- Hinge pin for a heavy robot's drive rod, held in a fork.
- Datum: the fork's middle plane. Cheeks run from 50 to 95 mm on both sides, bored 62.
- Head side: counterbore 101 mm wide, 12 deep, with four M6 threads on a circle of 82 in its floor.
- Nut side: counterbore 84 mm wide, 14 deep, for an M50 × 1.5 lock nut 11 mm high.
- In the middle: a spherical roller bearing, bore 50, width 23.
- Between bearing and nut: a loose sleeve, bore 50, outside 62.
- On the head side a 62 mm seal lip runs between 13 and 24 mm.
- Load: 40 kN across the middle at full reach. The rod swings; the pin must neither turn nor creep.
- Nothing may stand out beyond the cheeks.
- 300 a year.

The bearing's inner ring must be clamped without squeezing the fork together. So the pin is fixed in one cheek only, and its nut pulls the ring through the sleeve against a shoulder.

The nut end is 50 mm up to that shoulder, 11.5 mm past the middle. Then 61.97 mm slides through and carries the seal. From 48 to 83 mm it is 62.03 mm, a press fit in the cheek. A 100 mm head, 12 mm thick, fills the counterbore flush; four M6 screws sunk in it stop turning and creeping. The other end stops at 94 mm, inside the cheek's face.

Each cheek takes 20 kN. With the reaction about 65 mm out, bending at the middle is 20 kN × (65 - 6) mm = 1.18 kN m, or 96 MPa on 50 mm.

42CrMo4, quenched and tempered, carries that with a good margin. The weak spot is the root of the shoulder: there bending is still 20 kN × (65 - 11.5) mm = 1.07 kN m, or 87 MPa on 50 mm, and a sharp corner would invite a fatigue crack and couldn't be ground. So this root has a radius of 1 mm. The bearing ring's 1.1 mm corner clears it, and the peak there is about 2.3 × 87 = 200 MPa, which this steel endures. The pin is turned from bar with a centre hole for the tailstock, then ground on its seats.

CAD program (FreeCAD, mm):

```python
"""Fork pin."""

import math
import FreeCAD as App
import Part
from FreeCAD import Vector

LEAD = 1  # lead-in chamfers
CENTRE_DEPTH = 4


def ring(count, pcd, z=0, start=0):
    """Places evenly spaced on a circle."""
    angles = [math.radians(start + 360 * k / count) for k in range(count)]
    return [Vector(pcd / 2 * math.cos(a), pcd / 2 * math.sin(a), z) for a in angles]


EYE_BORE = 50
EYE_BEARING_W = 23
FORK_IN = 50
FORK_OUT = 95
FORK_PIN_D = 62
FORK_HEAD_D = 101
FORK_HEAD_DEPTH = 12
FORK_PIN_START = 1 - FORK_OUT
# The radius at the root of the bearing's shoulder keeps fatigue cracks away; the ring's corner of 1.1 clears it
ROOT_RADIUS = 1
SCREW_D = 6.6
SCREW_HEAD = 11
SCREW_SINK = 6.5


def lathe_section():
    eye_r = EYE_BORE / 2
    inner_r = (FORK_PIN_D - 0.03) / 2
    outer_r = (FORK_PIN_D + 0.03) / 2
    head_r = (FORK_HEAD_D - 1) / 2
    shoulder = EYE_BEARING_W / 2
    head_z = FORK_OUT - FORK_HEAD_DEPTH

    root_start = Vector(eye_r, 0, shoulder - ROOT_RADIUS)
    root_end = Vector(eye_r + ROOT_RADIUS, 0, shoulder)
    slant = ROOT_RADIUS * math.sqrt(0.5)
    root_middle = Vector(eye_r + ROOT_RADIUS - slant, 0, shoulder - ROOT_RADIUS + slant)

    root = Part.Arc(root_start, root_middle, root_end).toShape()
    points = [
        root_end,
        Vector(inner_r - LEAD, 0, shoulder),
        Vector(inner_r, 0, shoulder + LEAD),
        Vector(inner_r, 0, FORK_IN - 2),
        Vector(outer_r, 0, FORK_IN - 2),
        Vector(outer_r, 0, head_z),
        Vector(head_r - LEAD, 0, head_z),
        Vector(head_r, 0, head_z + LEAD),
        Vector(head_r, 0, FORK_OUT - LEAD),
        Vector(head_r - LEAD, 0, FORK_OUT),
        Vector(0, 0, FORK_OUT),
        Vector(0, 0, FORK_PIN_START),
        Vector(eye_r - LEAD, 0, FORK_PIN_START),
        Vector(eye_r, 0, FORK_PIN_START + LEAD),
        root_start,
    ]
    return Part.Face(Part.Wire([root] + Part.makePolygon(points).Edges))


def centre_hole(z):
    """For the tailstock."""
    return Part.makeCone(CENTRE_DEPTH * math.tan(math.radians(30)), 0, CENTRE_DEPTH, Vector(0, 0, z))


pin = lathe_section().revolve(Vector(0, 0, 0), Vector(0, 0, 1), 360)
pin = pin.cut(centre_hole(FORK_PIN_START))
for at in ring(4, 82, FORK_OUT, 45):
    top = at + Vector(0, 0, 0.5)
    down = Vector(0, 0, -1)
    pin = pin.cut(Part.makeCylinder(SCREW_HEAD / 2, SCREW_SINK + 0.5, top, down))
    pin = pin.cut(Part.makeCylinder(SCREW_D / 2, FORK_HEAD_DEPTH + 1, top, down))

result = pin
Part.show(result)
```
